When the lifting arm reaches the end of its travel it lands on a urethane buffer. Please design the seat under that buffer. The same piece serves the upper and the lower stop.

It bridges two upright steel head plates whose inner faces are 177.8 mm apart. Take the middle of the seat face as datum. The buffer stands there, 63 in diameter and 25 high, and its M10 screw reaches 14 mm below the face.

The worst case is the lower stop with the arm loaded and no air in the lift cylinder: 34 kN, square to the face and spread over the buffer. It should stay elastic. Indoors, painted with the head. Yearly need: 80.

This is a short beam with its load in the middle. Even if the ends gave no fixity, the moment would be 34,000 / 4 x (177.8 - 31.5) = 1.24 kN m.

I take a rectangle of S355, 60 wide and 25.4 thick, plasma-cut to the full 177.8 and welded to both head plates. At the screw hole 50 mm of width remains, so the stress is 1.24e6 / (50 x 25.4² / 6) = 231 MPa, against about 345 for this thickness. On the same basis, plate of 19 mm would reach 411 MPa, which is over yield.

The width is just under the buffer's 63, which overhangs by 1.5 on each side. One M10 thread goes right through the middle and is finished after welding. Its depth exceeds the screw's 14 mm, so the screw can't bottom.

The model, in build123d:

```python
"""Nose plate. The origin is in the middle of the underside; the buffer's seat is the top face, at z = 25.4. The head plates stand at the ends along y."""

from typing import NamedTuple
from build123d import *

T25 = 25.4
LEAD_IN = 0.6  # chamfer at the mouth of a seat
COARSE = {4: 0.7, 5: 0.8, 6: 1, 8: 1.25, 10: 1.5, 12: 1.75, 16: 2, 20: 2.5}
UP = (0, 0, 1)
DOWN = (0, 0, -1)
STANDING = (Align.CENTER, Align.CENTER, Align.MIN)


class Bore(NamedTuple):
    """A round hole. how: cut (with the outline), drill, tap, ream, mill or bore. sink: the diameter of its countersink."""
    how: str
    d: float
    at: tuple
    along: tuple
    depth: float
    pitch: float = 0
    sink: float = 0
    blind: bool = False

    @property
    def pilot_depth(self):
        return self.depth + 3 * self.pitch * self.blind

    @property
    def pilot_d(self):
        return {"tap": round(self.d - self.pitch + 0.01, 1), "ream": round(self.d - (0.3 if self.d <= 13 else 0.5), 1)}.get(self.how, self.d)


def bores(how, d, points, along, depth, pitch=None, sink=0, blind=False):
    pitch = (pitch or COARSE[d]) if how == "tap" else 0
    sink = sink or (d + 2 * LEAD_IN if how in ("ream", "bore") else 0)
    return [Bore(how, d, tuple(p), tuple(along), depth, pitch, sink, blind) for p in points]


def through(how, d, points, t, below=False, **more):
    """Holes through a plate that lies from z = 0 to t, worked from above or from below."""
    return bores(how, d, [(x, y, 0 if below else t) for x, y in points], UP if below else DOWN, t, **more)


def facing(origin, z_dir):
    return Plane(origin=origin, z_dir=z_dir).location


COLUMN = 177.8
NOSE_PLATE_L = 60
NOSE_PLATE_HOLES = through("tap", 10, [(0, 0)], T25)


def add_holes(holes):
    for h in holes:
        with Locations(facing(h.at, h.along)):
            Cylinder(h.d / 2, h.depth, align=STANDING, mode=Mode.SUBTRACT)
            if h.sink:
                Cone(h.sink / 2, h.d / 2 - 0.1, (h.sink - h.d) / 2 + 0.1, align=STANDING, mode=Mode.SUBTRACT)
            if h.blind:
                Cylinder(h.pilot_d / 2, h.pilot_depth, align=STANDING, mode=Mode.SUBTRACT)
                with Locations((0, 0, h.pilot_depth)):
                    Cone(h.pilot_d / 2, 0, 0.3 * h.pilot_d, align=STANDING, mode=Mode.SUBTRACT)


w = NOSE_PLATE_L
h = COLUMN
r = 1
t = T25
holes = NOSE_PLATE_HOLES
centre = (0, 0)

with BuildPart() as piece:
    with BuildSketch():
        with Locations(centre):
            RectangleRounded(w, h, r)
    extrude(amount=t)
    add_holes(holes)

result = piece.part
```
